Design the moving front of a round 5.2 kg cleaning robot that drives into things at 0.3 m/s. It must feel a knock from ahead or from the side. Datum: robot centre on the floor, y rearward, x left.

- Four fixed 5 mm bushes with 9.6 mm flanges guide it, at (±72, -146) and (±163, -12). They leave 2.6 mm of height, from 21.6 to 24.2 mm.
- Travel is 3.5 mm back; the ends may also skew 2 mm sideways.
- Two 6 mm springs push it forward at x = ±56, height 30, front ends at y = -159, with 3 to 6 N together.
- Switch plungers at x = ±159.5, height 39.3, rest at y = 5.7 and close after 1.8 mm. They should close at about 2 mm of travel.
- It carries a dark front panel, 150.7 x 51.7 mm, centred 56 mm high, and on the right flank a sensor window, a 37 x 46 mm pane of which 31 x 40 mm must stay clear, centred at y = -37, also 56 mm high.
- A brush arm 29 mm wide, its top 39.7 mm above the floor, swings out 43 degrees right of the front.
- Its foot must clear the caster's housing, 46.6 mm across at (0, -133), the side brushes' hubs, 26 mm across at (±120, -97), and the wheel wells, which have their front corners at (±144.5, -81.5) and reach x = ±153.4 from y = -68 rearward. Drop sensors look down past it at (±34, -146), in housings 28 x 15 mm, and at (±157.5, -33.5).

The rear wall, radius 175, begins at y = 24. We need 200,000 a year.

The bumper takes most knocks and is the robot's face, so it is a moulded ABS wall 3 mm thick, turned in at the foot.

The guides decide how it feels a knock. Flat lands 2.3 mm thick ride on the bushes with 0.3 mm of play. The front slots are straight and 5.4 mm wide. The flank slots open into a fan, 2 mm to each side, so a blow from the side skews the bumper on to that side's switch. A finger at each end meets its plunger after 0.5 mm and closes the switch at 2.3 mm, well before the 3.5 mm stop.

The wall ends at y = 14, so 6.5 mm of gap remain with the bumper pushed in.

The brush arm leaves through an arched notch, 81 mm wide at the hem, with its top 41.4 mm above the floor and a bevelled edge. The panel lies in a seat 1.4 mm deep; the window is bonded behind a plain opening. Each has its own slide in the mould; the two ends lean half a degree along the main draw and need none.

CAD program (build123d, mm):

```python
"""Bumper."""

import math
from build123d import *

LEFT, RIGHT = 1, -1
SIDES = (LEFT, RIGHT)
DRAFT = 0.5
SKIN = 3.0
WALL = 2.5
THIN = 2.0
BODY_R, TOP, HEM, BELLY = 175, 90, 22.5, 10
SKIRT_R, SKIRT_Z = 157, 16.8
BUMPER_END = 14
BUMPER_TRAVEL = 3.5
LAND_Z = 21.7
LAND_TOP = 24
BUMPER_SKEW = (2, 1.4)  # sideways and forward play of its ends
SKIRT_WELLS, SKIRT_WELL_R = (0, 61, -61), 166  # angles from the front
GUIDES = [(s * x, y) for x, y in ((72, -146), (163, -12)) for s in SIDES]
SPRING_X = 56
SPRING_Z = 30
SPRING_FRONT = -159
BUMP_SWITCH = (159.5, 20)
SWITCH_REACH = 12.5
BUMPER_TRIPS = 2.1
NOTCH_ANGLE, NOTCH_FOOT, NOTCH_HEAD, NOTCH_TOP, NOTCH_BEVEL = 43, 40.5, 36.5, 41.4, 1.7
PANEL_W, PANEL_H, PANEL_R, PANEL_Z, PANEL_T = 151, 52, 13, 56, 1.4
WINDOW_Y0, WINDOW_Y1, WINDOW_H, WINDOW_R = -52.5, -21.5, 40, 8
DROP_SENSORS = [(34, -146, 0), (-34, -146, 0), (38, 134, 180), (-38, 134, 180)]
SIDE_DROP_AT = (157.5, -33.5)
PIVOT_Z = 35
WELL = [(106, -81.5), (144.5, -81.5), (153.4, -68), (153.4, 42), (106, 42)]
WELL_OUT = WELL[2][0]
CASTER_Y = -133
CASTER_R = 19.5
HUB_X = 120
HUB_Y = -97


def polar(r, angle, at=(0, 0)):
    return at[0] + r * math.cos(math.radians(angle)), at[1] + r * math.sin(math.radians(angle))


def bearing_of(a, b):
    return math.degrees(math.atan2(b[1] - a[1], b[0] - a[0]))


def disc(r, x=0, y=0):
    return Face(Wire.make_circle(r, Plane((x, y, 0))))


def outline(points, r=0):
    clockwise = sum(a[0] * b[1] - a[1] * b[0] for a, b in zip(points, points[1:] + points[:1])) < 0
    face = Face(Wire.make_polygon([(*p, 0) for p in (points[::-1] if clockwise else points)]))
    return face.fillet_2d(r, face.vertices()) if r else face


def rect(x0, x1, y0, y1, r=0):
    return outline([(x0, y0), (x1, y0), (x1, y1), (x0, y1)], r)


def panel(w, h, r=0, x=0, y=0):
    return rect(x - w / 2, x + w / 2, y - h / 2, y + h / 2, r)


def hull(*circles):
    """The belt line round circles (x, y, r)."""
    reach = lambda c, a: c[0] * math.cos(a) + c[1] * math.sin(a) + c[2]
    ring = [max(circles, key=lambda c: reach(c, k * math.pi / 180 + 0.001)) for k in range(360)]
    ring = [c for c, before in zip(ring, ring[-1:] + ring) if c != before]
    ways = [bearing_of(a, b) - math.degrees(math.acos((a[2] - b[2]) / math.dist(a[:2], b[:2]))) for a, b in zip(ring, ring[1:] + ring)]
    edges = []
    for c, after, come, go in zip(ring, ring[1:] + ring, ways[-1:] + ways, ways):
        edges.append(Edge.make_three_point_arc(polar(c[2], come, c), polar(c[2], come + (go - come) % 360 / 2, c), polar(c[2], go, c)))
        edges.append(Edge.make_line(polar(c[2], go, c), polar(after[2], go, after)))
    return Face(Wire(edges))


def slot(a, b, r):
    return hull((*a, r), (*b, r))


ALONG = {"Z": (Plane.XY, 1), "X": (Plane.YZ, 1), "Y": (Plane.XZ, -1)}


def prism(sketch, a, b, lean=DRAFT, axis="Z"):
    """The sketch extruded from a to b along an axis, narrowing by lean degrees. Across X it is drawn in (y, z), across Y in (x, z)."""
    plane, sign = ALONG[axis]
    start, way = plane.offset(sign * a), plane.z_dir * sign * math.copysign(1, b - a)
    solid = extrude(start * sketch.face(), abs(b - a), dir=way, mode=Mode.PRIVATE).solid()
    if lean:
        solid = solid.draft([f for f in solid.faces() if abs(f.normal_at().dot(way)) < 0.5], Plane(start.origin, z_dir=way), lean)
    return solid


def pocket(sketch, a, b, lean=DRAFT, axis="Z"):
    return add(prism(sketch, a, b, lean, axis), mode=Mode.SUBTRACT)


def cut(*solids):
    return add(list(solids), mode=Mode.SUBTRACT)


def section(points):
    """A profile (r, z) to revolve about Z."""
    return Plane.XZ * outline(points)


def turned(points):
    return revolve(section(points), Axis.Z, mode=Mode.PRIVATE).solid()


def hand(side, points):
    return [(side * p[0], *p[1:]) for p in points]


def skin_r(z, inside=0.0):
    """Radius of the drafted side wall at height z."""
    return BODY_R - inside - (TOP - z) * math.tan(math.radians(DRAFT))


def skin(inside=0.0, z0=0, z1=TOP + 10):
    return turned([(0, z0), (skin_r(z0, inside), z0), (skin_r(z1, inside), z1), (0, z1)])


SHELL_OUTER = [(SKIRT_R, SKIRT_Z), (SKIRT_R + 2, SKIRT_Z), (skin_r(HEM), HEM), (BODY_R, TOP)]
SHELL_INNER = [(BODY_R - SKIN, TOP), (skin_r(HEM + THIN, SKIN), HEM + THIN), (SKIRT_R, SKIRT_Z + WALL)]


def shell_section():
    profile = outline(SHELL_OUTER + SHELL_INNER)
    return Plane.XZ * profile.fillet_2d(0.6, [v for v in profile.vertices() if v.Y > TOP - 1 or v.X > BODY_R - 1])


def shell_envelope():
    return turned([*SHELL_OUTER, (SKIRT_R, TOP)])


def shell_end(y, way):
    """All that lies beyond the drafted end of bumper or rear shell."""
    return prism(rect(-200, 200, *sorted((y, y + way * 220))), BELLY, TOP + 10, -DRAFT)


def guide_path(x, y, short=0.0):
    """Places of a bush in the bumper: in front it runs straight, at the flanks it has a fan, so that a knock from the side skews the bumper on to that side's switch."""
    across, back = math.copysign(BUMPER_SKEW[0], x), y - BUMPER_TRAVEL + short
    return [(x, y - short), (x, back), *([(x + across, back), (x - across, y + BUMPER_SKEW[1])] if abs(x) > WELL_OUT else [])]


def land_recess(places, grow=0.0):
    return prism(hull(*((*at, 5.2 + grow) for at in (*places, [0.94 * v for v in places[0]]))), BELLY, LAND_Z + grow)


def front_cutters():
    """Seat and opening of the front panel, drawn by a slide."""
    seat = prism(panel(PANEL_W, PANEL_H, PANEL_R, 0, PANEL_Z), -140, -190, 0, "Y").cut(skin(PANEL_T))
    return [seat.solid(), prism(panel(PANEL_W - 16, PANEL_H - 3, PANEL_R - 2, 0, PANEL_Z), -140, -190, 0, "Y").cut(skin(SKIN + 0.5)).solid()]


def window_cutter():
    return prism(rect(WINDOW_Y0, WINDOW_Y1, PANEL_Z - WINDOW_H / 2, PANEL_Z + WINDOW_H / 2, WINDOW_R), -162.5, -190, 0, "X")


def notch_wire(grow, y=None, radius=None):
    """The notch's outline, flat at y or lying on a cylinder."""
    flare = (NOTCH_FOOT - NOTCH_HEAD) / (NOTCH_TOP - HEM) * (HEM - BELLY)
    arch = outline([(-NOTCH_FOOT - flare - grow, BELLY), (NOTCH_FOOT + flare + grow, BELLY), (NOTCH_HEAD + grow * 0.8, NOTCH_TOP + grow), (-NOTCH_HEAD - grow * 0.8, NOTCH_TOP + grow)])
    lay = lambda v: (v.X, y or -math.sqrt(radius ** 2 - v.X ** 2), v.Y)
    edges = arch.fillet_2d(6 + grow, [v for v in arch.vertices() if v.Y > HEM]).outer_wire().order_edges()
    return Wire([Edge.make_spline([lay(e @ (k / 6)) for k in range(7)]) for e in edges])


def notch_cutter():
    wires = [notch_wire(0, y=-140), notch_wire(0, radius=BODY_R - 1.8), notch_wire(NOTCH_BEVEL + 0.4, radius=BODY_R - 0.2), notch_wire(NOTCH_BEVEL + 0.4, y=-190)]
    return Rot(0, 0, -NOTCH_ANGLE) * Solid.make_loft(wires, ruled=True)


def bumper_reliefs():
    """Small wells in the skirt, and scoops for wheel wells, side brushes and drop sensors."""
    out = [prism(disc(2.4, *polar(SKIRT_WELL_R, turn - 90)), BELLY, SKIRT_Z + 3.6, 3) for turn in SKIRT_WELLS]
    for s in SIDES:
        hub = ((s * HUB_X, HUB_Y), (s * HUB_X, HUB_Y - BUMPER_TRAVEL))
        out += [prism(outline(hand(s, [(120, -86), (146.4, -86), (156, -72), (156, -20), (120, -20)])), BELLY, HEM + 3, 0),
                prism(panel(17, 19, 3, s * (SIDE_DROP_AT[0] - 1.5), SIDE_DROP_AT[1] - 1.5), BELLY, HEM + 1, 0),
                prism(slot(*hub, 14.6), BELLY, HEM + 2.4, 0), prism(slot(*hub, 20), SKIRT_Z - 1, SKIRT_Z + 4.2, 45)]
    return out + [prism(panel(31, 20, 5, x, y - 3.5), BELLY, HEM + 1, 0) for x, y, turn in DROP_SENSORS[:2]] + [prism(disc(CASTER_R + 4.8, 0, CASTER_Y - BUMPER_TRAVEL), BELLY, HEM + 1, 0)]


with BuildPart() as p:
    revolve(shell_section(), Axis.Z)
    cut(notch_cutter())
    cut(shell_end(BUMPER_END, 1))
    inner = [prism(hull(*((*at, 7.2) for at in guide_path(x, y))), SKIRT_Z, LAND_TOP) for x, y in GUIDES]  # lands for the guide bushes
    for s in SIDES:  # spring seats and switch fingers
        cheek = [(1.9, -168), (4.9, -168), (4.9, SPRING_FRONT + 5), (3.3, SPRING_FRONT + 5), (3.3, SPRING_FRONT), (1.9, SPRING_FRONT)]
        inner += [prism(outline([(s * SPRING_X + way * dx, y) for dx, y in cheek]), SKIRT_Z, SPRING_Z + 4) for way in SIDES]
        face = BUMP_SWITCH[1] - SWITCH_REACH - BUMPER_TRIPS
        inner.append(prism(rect(s * 157.5, s * 174, face - WALL, face), SKIRT_Z, PIVOT_Z + 7))
    add([piece for solid in inner for piece in (solid & shell_envelope() & skin(1)).solids()])
    for x, y in GUIDES:
        cut(land_recess(guide_path(x, y)))
        pocket(hull(*((*at, 2.7) for at in guide_path(x, y, 0.2))), LAND_Z - 1, LAND_TOP + 1, 0)
    cut(*bumper_reliefs())
    for solid in (*front_cutters(), window_cutter()):
        cut(solid)

result = p.part
```
